When a robot drives into its charging dock, a sprung contact with a rounded tip touches this piece and passes a 24 V signal of well under 1 A. The tip lands up to 45 mm either side of centre and 1.5 mm up or down. The piece sits in a 4 mm deep pocket of a plastic block, and its contact face must stand 8 mm above the pocket's floor, level with two power contacts whose edges lie 7.5 mm above and below its centre line. Behind the pocket, M3 screws come through at 49 mm either side of centre and reach 3.5 mm in; a thin lead arrives at 40 mm on one side. It is wiped at every docking, indoors, and 60 are needed a year.

The contact has to conduct, take solder and stay clean under wiping, so it is milled from copper bar and nickel-plated. Milling needs no tooling at this number.

It is 110 mm long, which covers the ±45 mm of wander with the rounded ends to spare. At 6 mm wide with 1 mm chamfers it has a flat of 4 mm for the ±1.5 mm, and leaves 4.5 mm to the power contact on each side.

Being 8 mm thick, it has room for blind holes from behind, so no screw head interrupts the contact face. The M3 threads are 4.4 mm long in holes 5.8 mm deep, with 2.2 mm of copper left above. A 2.5 mm cup, 5 mm deep, takes the soldered lead.

The part in CadQuery (millimetres):

```python
"""Pilot strip."""

import cadquery as cq

BOTH = (1, -1)
PITCH = {3: 0.5}  # ISO 261 coarse

STRIP_L = 110
STRIP_T = 8
STRIP_SCREW_X, STRIP_LEAD_X = 49, 40  # each lead is soldered into a cup in its strip and potted in the block
PILOT_W = 6
STRIP_R = 2.5


def tapped(part, m, points, thread, depth):
    """Cuts blind holes up from the underside, with threads `thread` long."""
    holes = part.copyWorkplane(cq.Workplane("XY")).pushPoints(points).circle((m - PITCH[m]) / 2).cutBlind(depth)
    return holes.copyWorkplane(cq.Workplane("XY")).pushPoints(points).circle(m / 2).cutBlind(thread)


width = PILOT_W

strip = (
    cq.Workplane("XY")
    .box(STRIP_L, width, STRIP_T, centered=(True, True, False))
    .edges("|Z")
    .fillet(STRIP_R)
    .faces(">Z")
    .edges()
    .chamfer(1)
)
strip = tapped(strip, 3, [(s * STRIP_SCREW_X, 0) for s in BOTH], 4.4, 5.8)
strip = strip.copyWorkplane(cq.Workplane("XY")).pushPoints([(STRIP_LEAD_X, 0)]).circle(2.5 / 2).cutBlind(5)

result = strip
```
